Inside a travel gearbox, this shaft carries the last gear and passes its torque to a hexagon bar that leaves the case.

Positions are along the shaft, from the gearbox's middle plane:
- Two 6006 bearings (30 x 55 x 13), with their inner faces at -48 and +48 mm.
- A hardened spur gear, 187.5 mm pitch diameter, from +23 to +47. Its bore is 32.00 mm, with a keyway for a 10 x 8 key.
- A 19 mm hexagon bar enters from the negative end and reaches 25 mm past the bearing's outer face. It must slide in at assembly.
- Torque up to 658 N m, in both directions, at about 120 rpm.
- Runs in grease.

We need 300 a year.

Turned from 42CrMo4 bar that is bought quenched and tempered, the shaft needs no hardening of its own. It is 122 mm long, flush with both bearings.

A 37 mm body runs from -48 to +23. One end is the shoulder for a bearing, the other sets the gear. The gear seat is 32.06 mm, a 0.06 press. That gives roughly 190 MPa in the joint, and at a friction of 0.12 it holds about 800 N m, more than the 658 asked. The 20 mm key is a backup; alone it would be overloaded. The seat runs on to +48, but its end cannot stop the second bearing. Its 0.5 mm chamfer leaves a flat shoulder only up to 31 mm across, and the bearing's inner ring, with its 1 mm corner, is flat only from 32 mm. A larger shoulder would not pass through the gear's bore, so each shaft gets a loose steel ring of 32.2 mm bore, 37 mm outside and 1 mm thick. Slid over the seat against the gear before the bearing goes on, it fills the gap from +47 to +48 and gives the inner ring a proper stop. The ring is a piece of its own; the model below is the shaft alone.

The bar slides into a broached hexagon of 19.1 mm, 27 mm deep, with 6 mm of round hole below for the chips. Its corners reach 22 mm across, which leaves 4 mm of wall under the 30 mm journal. As a 30/22 tube, that section sees 658,000 / 3,770 = 175 MPa.

The model, in build123d:

```python
"""Output shaft."""

import functools
import math
from build123d import *

def sin(degrees):
    return math.sin(math.radians(degrees))


def cos(degrees):
    return math.cos(math.radians(degrees))


def polar(radius, angle, centre=(0, 0)):
    return (centre[0] + radius * cos(angle), centre[1] + radius * sin(angle))


def ring(radius, count, first=0, centre=(0, 0)):
    return [polar(radius, first + 360 * k / count, centre) for k in range(count)]


SHAFT_STEEL = "alloy steel 42CrMo4"
PLAY = 0.1  # running and sliding fits, on the diameter
JOURNAL = {d: d + (0.015 if d > 20 else 0.013) for d in (20, 25, 30, 35, 40, 65)}  # bearing journals, m5
LEAD_IN = 0.5
DRAIN = (90, 14)
HEX = 19
SOCKET_DEPTH = 27
CHIP_ROOM = 6
SEAT_D, KEY, KEY_DEPTH, GEAR_KEY = 32, (10, 8), 5, 20  # DIN 6885 A
GEAR_SEAT = SEAT_D + 0.06
WHEEL_WIDTH = 24
WHEEL_FROM = 23
# A loose steel ring, 32.2 x 37 x 1, sits on the gear seat from 47 to 48 and stops the second bearing
OUTPUT_SHAFT = dict(outside=[(JOURNAL[30], -48), (37, WHEEL_FROM), (GEAR_SEAT, 48), (JOURNAL[30], 61)], start=-61)


def outline(corners):
    """A polygon; a corner (x, y, r) is rounded."""
    with BuildSketch(mode=Mode.PRIVATE) as sketch:
        points = [c[:2] for c in corners]
        turn = sum(a[0] * b[1] - a[1] * b[0] for a, b in zip(points, points[1:] + points[:1]))
        Polygon(*(points if turn > 0 else points[::-1]), align=None)
        for x, y, r in (c for c in corners if len(c) == 3):
            fillet(sketch.vertices().sort_by_distance((x, y, 0))[0], r)
    return sketch.sketch


def stepped(outside, bore=(), start=0.0, edge=LEAD_IN):
    """The half section of a turned piece. Steps are (diameter, z at which it ends); outer corners get a lead-in."""
    def stair(steps):
        return [(d / 2, z) for (d, end), begin in zip(steps, [start, *(s[1] for s in steps)]) for z in (begin, end)]

    corners = [Vector(c) for c in stair(outside) + stair(bore or [(0, outside[-1][1])])[::-1]]
    points = []
    for before, corner, after in zip(corners[-1:] + corners, corners, corners[1:] + corners[:1]):
        into, out = corner - before, after - corner
        if edge and corner.X > 0 and into.cross(out).Z > 0 and min(into.length, out.length) > 2 * edge:
            points += [corner - into.normalized() * edge, corner + out.normalized() * edge]
        else:
            points.append(corner)
    return Plane.XZ * outline([(p.X, p.Y) for p in points])


def hexagon(flats):
    return outline(ring(flats / 2 / cos(30), 6))


def pad(sketch, z0, z1, mode=Mode.ADD, on=Plane.XY):
    """Extrudes a sketch from z0 to z1 of a plane."""
    extrude(on.offset(z0) * sketch, z1 - z0, dir=on.z_dir, mode=mode)


def pocket(sketch, z0, z1, on=Plane.XY):
    pad(sketch, z0, z1, Mode.SUBTRACT, on)


def bosses(points, d, z0, z1, on=Plane.XY, mode=Mode.ADD):
    with BuildSketch(mode=Mode.PRIVATE) as sketch:
        with Locations(*[tuple(p[:2]) for p in points]):
            Circle(d / 2)
    pad(sketch.sketch, z0, z1, mode, on)


def holes(points, d, z0, z1, on=Plane.XY):
    bosses(points, d, z0, z1, on, Mode.SUBTRACT)


ORIGIN = [(0, 0)]
PIECES = {}


def piece(name=None, **entry):
    """Enters a piece in the parts list, under its function's name."""
    def enter(function):
        make = functools.cache(function)
        make.piece = name or function.__name__.removeprefix("make_").replace("_", " ").capitalize()
        PIECES[make.piece] = entry if "bought" in entry else {"folder": function.__name__.removeprefix("make_"), **entry}
        return make
    return enter


def made(material, finish, **more):
    return piece(material=material, finish=finish, **more)


def drains(points, turn=0, size=DRAIN):
    with BuildSketch(mode=Mode.PRIVATE) as sketch:
        with Locations(*points):
            SlotOverall(*size, rotation=turn)
    return sketch.sketch


def key_seat(middle, length):
    pocket(drains([(0, middle)], 90, (length, KEY[0])), SEAT_D / 2 - KEY_DEPTH, SEAT_D, Plane.YZ)


def broach_pilot(flats):
    return math.floor(2 * flats - 0.5) / 2


def hex_socket(flats, mouth, depth):
    """A broached blind hexagon, with room for the chips below it."""
    pocket(hexagon(flats), mouth, mouth + depth)
    holes(ORIGIN, broach_pilot(flats), mouth, mouth + depth + math.copysign(CHIP_ROOM, depth))


@made(SHAFT_STEEL, "steel")
def make_output_shaft():
    with BuildPart() as part:
        revolve(stepped(**OUTPUT_SHAFT), Axis.Z)
        key_seat(WHEEL_FROM + WHEEL_WIDTH / 2, GEAR_KEY)
        hex_socket(HEX + PLAY, OUTPUT_SHAFT["start"], SOCKET_DEPTH)
    return part.part


result = make_output_shaft()
```
